One is needed a year: the body of a steering vane that hangs in a rotor's downwash and swings 47° each way on a 4 mm shaft, which enters 35 mm from one end. End ribs stand 121 mm apart and repeat its section; a flap turns on a pin 35.5 mm behind the shaft's axis, sweeps 2.1 mm round that pin and ends 71 mm behind the shaft. Two stiffening strips, 3 mm wide and 1.5 mm thick, lie flush in its sides over the shaft; air brings about 1 N, and the servo is small, so weight and turning effort must stay low.

The strips and ribs give the strength, so this part only has to hold a shape. Foam does that at a few grams, and I mill it.

To keep the servo's effort low, the shaft should lie near a quarter of the whole chord. The flap ends 71 mm behind the shaft, so I put the nose 22 mm in front: 22 / 93 = 24%.

The nose is half an ellipse, 11 mm thick at the shaft. That leaves 8 mm between the two 1.5 mm grooves for the strips, and 2 mm of foam on each side of the 4 mm bore. The bore is 36 mm deep, 1 mm more than the shaft needs.

Behind the shaft the section tapers to 5 mm and stops 33 mm back. The flap's knuckles reach to 35.5 - 2.1 = 33.4 mm, so they pass with 0.4 mm to spare.

CAD program (OpenSCAD, mm):

```openscad
// Vane core.

$fn = 96;

DRILL_ANGLE = 118;
VANE_SPAN = 124;
VANE_CHORD = 93;
VANE_NOSE = 22;
VANE_TAIL = 33;
VANE_T = 11;
VANE_TAIL_T = 5;
VANE_TAPER_FROM = 3;
RIB_T = 1.5;
SPAR_W = 3;
CORE_L = VANE_SPAN - 2 * RIB_T;
VANE_SHAFT_D = 4;
VANE_SOCKET = 36;
eps = 0.01;


// A blind hole with the drill's point, down from the origin.
module drilled(d, depth) {
    point = d / 2 / tan(DRILL_ANGLE / 2);
    rotate_extrude()
        polygon([[0, eps], [d / 2, eps], [d / 2, -depth], [0, -depth - point]]);
}


module vane_section() {
    translate([-SPAR_W / 2, 0])
        difference() {
            scale([VANE_NOSE - SPAR_W / 2, VANE_T / 2])
                circle(r = 1, $fn = 192);
            translate([0, -VANE_T])
                square([VANE_CHORD, 2 * VANE_T]);
        }
    side = [
        [-SPAR_W / 2, VANE_T / 2],
        [VANE_TAPER_FROM, VANE_T / 2],
        [VANE_TAIL, VANE_TAIL_T / 2]
    ];
    polygon(concat(side, [for (i = [len(side) - 1 : -1 : 0]) [side[i][0], -side[i][1]]]));
}


module vane_core() {
    difference() {
        linear_extrude(CORE_L)
            vane_section();
        for (s = [1, -1])
            translate([-SPAR_W / 2, s * VANE_T / 2 - RIB_T, -eps])
                cube([SPAR_W, 2 * RIB_T, CORE_L + 2 * eps]);
        rotate([180, 0, 0])
            drilled(VANE_SHAFT_D, VANE_SOCKET);
    }
}


vane_core();
```
